A lift motor stands ahead of a hollow boom on an unmanned aircraft. It needs a fairing that also closes the boom's mouth against rain. 120 a year.

Datum: rotor axis, at the height of the boom's axis.
- The boom is 44 x 34 mm with 5 mm corners and begins 50 mm aft.
- The motor stands on a metal channel, open downward, 41.8 mm wide and 14 deep. Its back is 3 mm up, and it runs from 22 mm ahead into the boom. It takes all the thrust.
- The turning bell is 69 mm in diameter and starts 9 mm up. Blades sweep above 29 mm.
- Four M4 motor screws on a 35 mm circle are driven from below.
- Motor leads enter the boom through a rubber plug for a 24 x 10 mm slot, 9.6 mm up.
- Rivets with 6.5 mm heads sit in both flanks, 74 and 88 mm aft and 6.5 mm down.

The channel carries the thrust, so this piece only shapes the air and keeps water out. That allows thin sintered nylon, which also gives the double curves without a tool.

It is a spoon 86 mm wide at the motor that runs out on the boom 100 mm aft. The walls are 0.9 mm. A round well of 73 mm leaves 2 mm all round the turning bell, and the top stays at 24 mm, clear of the blades.

A 3 mm bulkhead stands across the boom's mouth. It is cut to the channel's section with 0.1 mm for glue, and has the slot for the leads' rubber plug. Rain that falls into the well leaves through four 8 mm holes underneath, which are also the way in for the screwdriver.

Behind the hollow part the piece is solid down to the boom. The rivet heads sit there in 8 mm recesses, on 1.2 mm of nylon.

The part in build123d (millimetres):

```python
"""Front nacelle. A spoon round the front motor that runs out on the boom. Its bulkhead closes the boom's mouth; the holes for the motor's screws drain it."""

import math
from bisect import bisect
from build123d import *

GLUE = 0.1  # bond line
PRINTED_WALL = 1.2  # under the rivets' heads
BOOM_W, BOOM_H, BOOM_R, BOOM_WALL = 44, 34, 5, 1
ROTOR_Z = (3, BOOM_H / 2)
BOOM_ENDS = (-50, 100)  # the boom begins 50 behind the front rotor and runs on 100 past the rear one
FRONT_SEAT = [(0, 0, 1, 1, 0.95), (6, 19, -8, 9, 0.95), (22, 34, -16, 18, 0.95), (52, 43, -22, 24, 0.92), (80, 39, -22, 24, 0.85), (104, 31.5, -20.5, 21.5, 0.68), (130, 25, -18.7, 18.8, 0.42), (152, 23, -18, 18, 0.28)]
SEAT_NOSE, SEAT_WALL, SEAT_WELL = 52, 0.9, 73  # the front one's reach ahead of its rotor; the well round a motor
CARRIER = (2.5, 14)
CARRIER_RIVETS, CARRIER_RIVET_Z, RIVET, FRONT_LEADS_Z = (74, 88), -6.5, (3.3, 6.5, 1, 8), 9.6  # the rivet's hole, head, its height, and length
KEY_HOLE = 8
LIFT_MOTOR = (69, 32, 62, 15, 35)  # bell, height, stator, stack, bolt circle
LEAD_SLOT = (24, 10, 2)
BUSH_LIP = 1.2
BULKHEAD_T = 3
sin, cos, tan = (lambda a, f=f: f(math.radians(a)) for f in (math.sin, math.cos, math.tan))
LOW = (Align.CENTER, Align.CENTER, Align.MIN)
HIGH = (Align.CENTER, Align.CENTER, Align.MAX)
SIDES = (1, -1)


def slab(x, y, z):
    """The box between three pairs of limits."""
    return Solid.make_box(*(abs(b - a) for a, b in (x, y, z)), Plane((min(x), min(y), min(z))))


def rod(d, start, end):
    way = Vector(end) - Vector(start)
    return Solid.make_cylinder(d / 2, way.length, Plane(start, z_dir=way))


def table_row(rows, y):
    """A table's row at any station, on curves that never overshoot its rows."""
    knots = [math.sqrt(row[0]) for row in rows]
    rates = [[(v - u) / (q - p) for u, v in zip(a[1:], b[1:])] for a, b, p, q in zip(rows, rows[1:], knots, knots[1:])]
    slopes = [rates[0], *([2 * p * q / (p + q) if p * q > 0 else 0 for p, q in zip(a, b)] for a, b in zip(rates, rates[1:])), rates[-1]]
    k = min(max(bisect(knots, math.sqrt(y)), 1), len(knots) - 1) - 1
    h = knots[k + 1] - knots[k]
    t = (math.sqrt(y) - knots[k]) / h
    return [(1 + 2 * t) * (1 - t) ** 2 * a + t * (1 - t) ** 2 * h * p + t * t * (3 - 2 * t) * b + t * t * (t - 1) * h * q for a, b, p, q in zip(rows[k][1:], rows[k + 1][1:], slopes[k], slopes[k + 1])]


def table_inside(rows, y, wall):
    """A row that begins with half width, bottom and top, one wall further in."""
    row, ahead = table_row(rows, y), table_row(rows, y + 0.01)
    return [row[k] + way * wall * math.hypot(1, (ahead[k] - row[k]) / 0.01) for k, way in enumerate((-1, 1, -1))] + row[3:]


def ring(d, count=4, first=45):
    return [(d / 2 * cos(first + 360 * k / count), d / 2 * sin(first + 360 * k / count)) for k in range(count)]


ALONG_Y = Rot(-90, 0, 0)
FORWARD = Rot(90, 0, 0)
RIVET_FACES = [Pos(side * (BOOM_W / 2 + GLUE + PRINTED_WALL), y, CARRIER_RIVET_Z) * Rot(0, side * 90, 0) for side in SIDES for y in CARRIER_RIVETS]  # in the front seat's frame, with z outward
FRONT_BUSH = Pos(0, -BOOM_ENDS[0] - BULKHEAD_T, FRONT_LEADS_Z) * ALONG_Y


def lead_slot(grow=0):
    w, l, r = LEAD_SLOT
    with BuildSketch() as slot:
        RectangleRounded(w + 2 * grow, l + 2 * grow, r + grow)
    return slot.sketch


def boom_section(inset=0):
    return RectangleRounded(BOOM_W - 2 * inset, BOOM_H - 2 * inset, BOOM_R - inset)


def seat_body(rows, origin, start, end, wall=0):
    """A motor's seat from start to end, one wall in, lofted through ovals; its rows count from origin."""
    sections = []
    for y in (start + (end - start) * (1 - cos(6 * k)) / 2 for k in range(31)):
        half, bottom, top, share = table_inside(rows, abs(y - origin), wall)
        with BuildSketch() as oval:
            RectangleRounded(2, 2, share)
            scale(by=(half, (top - bottom) / 2, 1))
        sections.append(Pos(0, y, (top + bottom) / 2) * FORWARD * oval.wire())
    return Solid.make_loft(sections)


def seat_shell(body, room, floor, start):
    """A shell with a well for the motor down to floor, less the boom, which runs through it from start toward +y."""
    with BuildPart() as shell:
        add(body)
        add(room - rod(SEAT_WELL + 2 * SEAT_WALL, (0, 0, floor), (0, 0, 50)), mode=Mode.SUBTRACT)
        add(rod(SEAT_WELL, (0, 0, floor - 1), (0, 0, 50)), mode=Mode.SUBTRACT)
        with BuildSketch(Plane.XZ.offset(-start)):
            boom_section(-GLUE)
        extrude(amount=start - 200, mode=Mode.SUBTRACT)
    return shell.part


def carrier_section(grow=0):
    """A channel, open downward, whose back lies at z = 0."""
    (t, deep), width = CARRIER, BOOM_W - 2 * (BOOM_WALL + GLUE)
    with BuildSketch() as section:
        with Locations((0, -deep - grow)):
            RectangleRounded(width + 2 * grow, 2 * (deep + 2 * grow), 2 * t + grow)
            RectangleRounded(width - 2 * (t + grow), 2 * (deep - t), t - grow, mode=Mode.SUBTRACT)
            Rectangle(2 * width, 2 * deep, align=(Align.CENTER, Align.MAX), mode=Mode.SUBTRACT)
    return section.sketch


mouth, nose, end = -BOOM_ENDS[0], -SEAT_NOSE, FRONT_SEAT[-1][0] - SEAT_NOSE
with BuildPart() as room:
    add(seat_body(FRONT_SEAT, nose, nose + 2, CARRIER_RIVETS[0] - 7, SEAT_WALL))
    add(slab((-50, 50), (mouth - BULKHEAD_T, mouth + 2), (-30, 30)), mode=Mode.SUBTRACT)
with BuildPart() as part:
    add(seat_shell(seat_body(FRONT_SEAT, nose, nose + 0.3, end), room.part, ROTOR_Z[0] + 4, mouth))
    with BuildSketch(Plane(FRONT_BUSH)):
        add(lead_slot(BUSH_LIP + 0.4))
    extrude(amount=-20, mode=Mode.SUBTRACT)
    extrude(FRONT_BUSH * lead_slot(), BULKHEAD_T, mode=Mode.SUBTRACT)
    extrude(Pos(0, mouth, ROTOR_Z[0]) * FORWARD * carrier_section(GLUE), 2 * BULKHEAD_T, mode=Mode.SUBTRACT)
    with Locations(*ring(LIFT_MOTOR[4])):
        Cylinder(KEY_HOLE / 2, 30, align=HIGH, mode=Mode.SUBTRACT)
    with Locations(RIVET_FACES):
        Cylinder(RIVET[1] / 2 + 0.75, 12, align=LOW, mode=Mode.SUBTRACT)
        Cylinder(RIVET[0] / 2 + GLUE, 4, mode=Mode.SUBTRACT)

result = part.part
```
